- Core of a roller that carries a hanging robot on a rail's flange.
- Radial load up to 320 N, at up to 330 rpm.
- Outside: a polyurethane tread is moulded on, 54 mm across and 16 wide, at least 3 thick. It mustn't creep sideways.
- Inside: two sealed ball bearings, 8 × 22 × 7, on a fixed 8 mm axle. Their outer faces are 16 apart, flush with the roller's faces.
- Damp, dusty air.
- 480 a year.

Everything here is round, and two bearing seats must line up. I turn the hub from 6061 bar: one seat with the outside, the other in soft jaws.

Two bearings take 14 of the 16 width, so a 2 mm shoulder remains between them. Its bore is 19, which supports the outer rings and clears the inner ones. The seats are 0.01 under the bearings' 22, a light press.

The outside is 46, leaving 4 mm of tread. A groove 4 wide and 1 deep round the middle fills with polyurethane during moulding, and this rib stops the tread from walking off sideways. Between seat and groove there are still 11 mm of metal, so 320 N is no concern.

The model, in CadQuery:

```python
"""Load roller hub."""

import cadquery as cq

LEAD_IN = 0.5
BEARING_FIT = 0.01
LOAD_D = 54
LOAD_W = 16
TYRE_T = 4
TYRE_RIB = (4, 1)  # it keys a roller's tyre to its hub
BEARING = {608: (8, 22, 7, 12.5), 6002: (15, 32, 9, 20.4), 6205: (25, 52, 15, 33.6), 6801: (12, 21, 5, 14.9), 6805: (25, 37, 7, 28.8)}

d = LOAD_D - 2 * TYRE_T
w = LOAD_W
bearing = 608
tyred = True

_, seat_d, seat_w, _ = BEARING[bearing]

result = (
    cq.Workplane("XY")
    .circle(d / 2)
    .extrude(w)
    .faces(">Z")
    .workplane()
    .cboreHole(seat_d - 3, seat_d - BEARING_FIT, seat_w)
    .faces("<Z")
    .workplane()
    .hole(seat_d - BEARING_FIT, seat_w)
    .faces("<Z or >Z")
    .edges()
    .chamfer(LEAD_IN)
)

if tyred:
    groove = (
        cq.Workplane("XY")
        .workplane(offset=(w - TYRE_RIB[0]) / 2)
        .circle(LOAD_D / 2)
        .circle(d / 2 - TYRE_RIB[1])
        .extrude(TYRE_RIB[0])
    )
    result = result.cut(groove)
```
